- This part braces the upright of a robot's bench stand against a foot rail that runs backward along the bench. It lies flat between the two.
- Datum: the upright's front edge and the bench top. Positions are given as (backward, up), in mm.
- Upright: 40 deep, with M6 threads at (20, 20) and (20, 55).
- Foot rail: 40 high and 125 long, starting at the datum. An M6 screw passes through it at (20, 20) into the upright. It has an M6 thread of its own at (80, 20).
- Without the brace the upright is held only at a height of 20 mm.
- Load: 40 N m in the plane of the part, which is half of the upright's peak moment.
- Needed: 20 a year, for indoor use.

The load lies in one plane, so a flat plate is enough: 5 mm aluminium 6061-T6, cut by laser and tumbled. It needs no bend.

Three 6.6 mm holes match the screws. The two on the upright are 35 mm apart, so 40 N m loads each with 40 / 0.035 = 1,140 N, forward or backward. The two on the foot rail are 60 mm apart and take 40 / 0.06 = 670 N each, up or down. The hole at (20, 20) belongs to both pairs, so it carries the most: √(1,140² + 670²) = 1,320 N. If friction fails, its screw bears on the plate with 1,320 / (6 x 5) = 44 MPa.

The plate is 99 mm long and 67 mm high. It keeps its full height across the upright, then slopes down to the top of the foot rail. The weakest section runs through the two holes on the upright and sees about 13 MPa in bending. The lower edge stays 1 mm off the bench, so the plate cannot lift the rails. Corners have a radius of 4 mm.

The part in CadQuery (millimetres):

```python
"""Post gusset."""

import cadquery as cq

M6_CLEAR = 6.6
PROFILE = 40
GUSSET, GUSSET_LONG, GUSSET_HIGH, GUSSET_R = 5, 100, 68, 4  # a plate between the post and each foot
GUSSET_HOLES = [(PROFILE / 2, PROFILE / 2), (PROFILE / 2, 55), (GUSSET_LONG - PROFILE / 2, PROFILE / 2)]
GUSSET_CORNERS = [(1, 1), (GUSSET_LONG, 1), (GUSSET_LONG, PROFILE), (PROFILE, GUSSET_HIGH), (1, GUSSET_HIGH)]

result = (
    cq.Workplane("XY")
    .polyline(GUSSET_CORNERS)
    .close()
    .extrude(GUSSET)
    .edges("|Z")
    .fillet(GUSSET_R)
    .faces(">Z")
    .workplane(origin=(0, 0, 0))
    .pushPoints(GUSSET_HOLES)
    .hole(M6_CLEAR)
)
```
